- Joins an upright side fin to the edge of a horizontal deck, in their inside corner, on a small swimming robot.
- Datum: the corner line where deck face and fin face meet.
- Deck: one M3 screw comes through it, 7 mm from the fin, and reaches 11.5 mm past the deck's face.
- Fin: two M3 screws come through it, 6 mm from the deck's face and 9 mm to each side of the deck's screw. They reach 11.5 mm past the fin's face.
- A hand on a thruster outside the fin pulls each fin screw with about 60 N.
- The fin goes on last. By then a spanner cannot reach behind every fin screw.
- Pool water; 40 a year.

The screws pull in two directions at right angles, and the fin screws need threads that hold themselves. I use M3 locking nuts in a block of 30 x 14 x 12 mm.

The deck's nut drops into an open hexagon pocket from the top. Each fin nut slides into a slot that opens toward the deck, past two nibs of 0.3 mm that keep it in. Once the cleat is screwed down, the deck shuts the slot. The 3.7 mm wall behind each nut stops it from being pushed back as the screw enters.

Every nut bears on 6 mm of material. Pockets are 5.8 mm across for nuts of 5.5, so the nuts go in by hand and cannot turn.

Slots from two sides with nibs inside would be awkward to mill, and 40 a year pay for no mould. Sintered nylon makes them directly and is about equally strong for both directions of pull.

The model, in FreeCAD:

```python
"""Cleat. Joins fin and deck in their corner: z = 0 lies on the deck and +y against the fin, whose face is at y = 7; y = 0 is the deck screw's axis.

The deck's nut lies in an open pocket. The two side nuts are captive: each clicks past two nibs into a slot that the deck then shuts,
and the wall behind it takes the push of the screw."""

import math

import FreeCAD as App
import Part
from FreeCAD import Vector

SIDES = (-1, 1)  # the two ways along the fin from the deck's screw
M3_CLEAR = 3.4
NUT_FLATS = 5.5
NUT_H = 4
CLEAT, CLEAT_PITCH, CLEAT_SEAT, NUT_PLAY = (30, 14, 12), 18, 6, 0.3  # long, wide, high; each nut bears on 6 of nylon
NUT_NIB, NUT_NIB_AT = 0.3, 2.2  # a nib on each flank of a side nut's slot: its height, and how far from the screw
CLEAT_TOP = Vector(0, 0, CLEAT_SEAT)
CLEAT_SIDES = [Vector(e * CLEAT_PITCH / 2, CLEAT[1] / 2 - CLEAT_SEAT, CLEAT[2] / 2) for e in SIDES]

across = NUT_FLATS + NUT_PLAY
corner = across / math.sqrt(3)  # from a nut's axis to its corners


def prism(points, direction):
    return Part.Face(Part.makePolygon(points + points[:1])).extrude(direction)


cleat = Part.makeBox(*CLEAT, Vector(-CLEAT[0] / 2, -CLEAT[1] / 2, 0))
upright = [e for e in cleat.Edges if e.BoundBox.ZLength > CLEAT[2] / 2]
cleat = cleat.makeFillet(1.5, upright)

hexagon = [
    CLEAT_TOP + Vector(corner * math.sin(math.radians(a)), corner * math.cos(math.radians(a)), 0)
    for a in range(0, 360, 60)
]
cuts = [
    prism(hexagon, Vector(0, 0, CLEAT[2])),
    Part.makeCylinder(M3_CLEAR / 2, CLEAT[2], Vector(0, 0, 0)),
]

depth = NUT_H + NUT_PLAY
for side in CLEAT_SIDES:
    # open at the deck, with the upper half of the nut's hexagon at its end
    profile = [
        side + Vector(-across / 2, 0, -side.z),
        side + Vector(across / 2, 0, -side.z),
        side + Vector(across / 2, 0, corner / 2),
        side + Vector(0, 0, corner),
        side + Vector(-across / 2, 0, corner / 2),
    ]
    slot = prism(profile, Vector(0, -depth, 0))
    for e in SIDES:
        nib = side + Vector(e * (across / 2 + NUT_NIB), 0, -NUT_NIB_AT)
        slot = slot.cut(Part.makeCylinder(2 * NUT_NIB, depth, nib, Vector(0, -1, 0)))
    cuts.append(slot)
    cuts.append(Part.makeCylinder(M3_CLEAR / 2, CLEAT[1], Vector(side.x, -CLEAT[1] / 2, side.z), Vector(0, 1, 0)))

for c in cuts:
    cleat = cleat.cut(c)

result = cleat.removeSplitter()
Part.show(result)
```
